- The pan closes the underside of a wire drawing machine's lower body and is the floor of its storage bay. Pump and pedal cables are clipped to its top.
- Datum: body's front left edge on the floor; x right, y back, z up, in mm.
- Side walls have their inner faces at x 4 and 1341.
- Front and rear rails of steel tube have their inner faces at y 52 and 676. They stand from z 80 to 160, and their corners are rounded by 6.
- A partition stands on the pan at x 626.
- Two M10 floor anchors lie under it, at x 86 and 1259, y 100, in feet whose tops are at z 10. They are drilled and tightened from above, once the machine stands in place. Their washers are 20 across.
- The motor stands on its own bars, so the pan bears only what is stored.
- The filled machine must stay under 1,000 kg.
- Quantity: 40 a year.

This is a large plate with little to carry, so weight sets its thickness. Its area is 1.337 x 0.624 = 0.83 m², and each millimetre adds 0.83 x 7.85 = 6.5 kg. I use 3 mm S235, about 20 kg, laser cut and left flat. It is welded to the rails, which hold its long edges.

Its underside lies at z 86. The rails' corners are rounded up to that height, so the pan's edges meet the flat of the tube and leave no wedge-shaped gap to fill with weld.

The front anchors would be out of a drill's reach once the pan is in. Two 30 mm holes stand directly above them: a drill, the 20 mm washer and a socket for the M10 nut all pass through. The anchors can therefore be set after the machine has been placed and levelled, with nothing to unscrew.

The part in build123d (millimetres):

```python
"""Base pan. x and y are the machine's; z = 0 is the pan's underside, 86 above the floor."""

from build123d import *

UP = (0, 0, 1)
RIGHT = (1, 0, 0)
BACK = (0, 1, 0)
BODY_L = 1345
BODY_D = 720
WALL = 12
SKIN = 4
REAR_Y = BODY_D - SKIN
TUBE_W = 80
TUBE_D = 40
LEG_X = (SKIN + TUBE_W / 2, BODY_L - SKIN - TUBE_W / 2)
LEG_Y = (WALL + TUBE_D / 2, REAR_Y - TUBE_D / 2)
BAY_Y0, BAY_Y1 = WALL + TUBE_D, REAR_Y - TUBE_D
ANCHOR_AT = (42, 68)
ANCHOR_ACCESS = 30
PAN_T = 3


def at(point, z=UP, x=None):
    """A place: its origin, and the way its z points."""
    return Plane(point, x or (BACK if abs(z[0]) == 1 else RIGHT), z).location


def outline(points, plane=Plane.XY):
    """A closed outline; a third number rounds that corner, or chamfers it if it is negative."""
    with BuildSketch(plane) as sketch:
        with BuildLine():
            Polyline(*[p[:2] for p in points], close=True)
        make_face()
        for p in points:
            if len(p) > 2:
                (fillet if p[2] > 0 else chamfer)(sketch.vertices().sort_by_distance((p[0], p[1], 0))[0], abs(p[2]))
    return sketch.sketch


def oblong(u0, u1, v0, v1, plane=Plane.XY, radius=0):
    return outline([(u, v, radius) if radius else (u, v) for u, v in ((u0, v0), (u1, v0), (u1, v1), (u0, v1))], plane)


def drill(points, way, d, depth):
    """Holes that start at the points and go that way. Tapped holes are drawn at the thread's size."""
    with Locations(*[at(p, way) for p in points]):
        Cylinder(d / 2, depth, align=(Align.CENTER, Align.CENTER, Align.MIN), mode=Mode.SUBTRACT)


with BuildPart() as pan:
    extrude(oblong(SKIN, BODY_L - SKIN, BAY_Y0, BAY_Y1), PAN_T)
    drill([(x + s * ANCHOR_AT[0], LEG_Y[0] + ANCHOR_AT[1], 0) for x, s in zip(LEG_X, (1, -1))], UP, ANCHOR_ACCESS, PAN_T)

result = pan.part
```
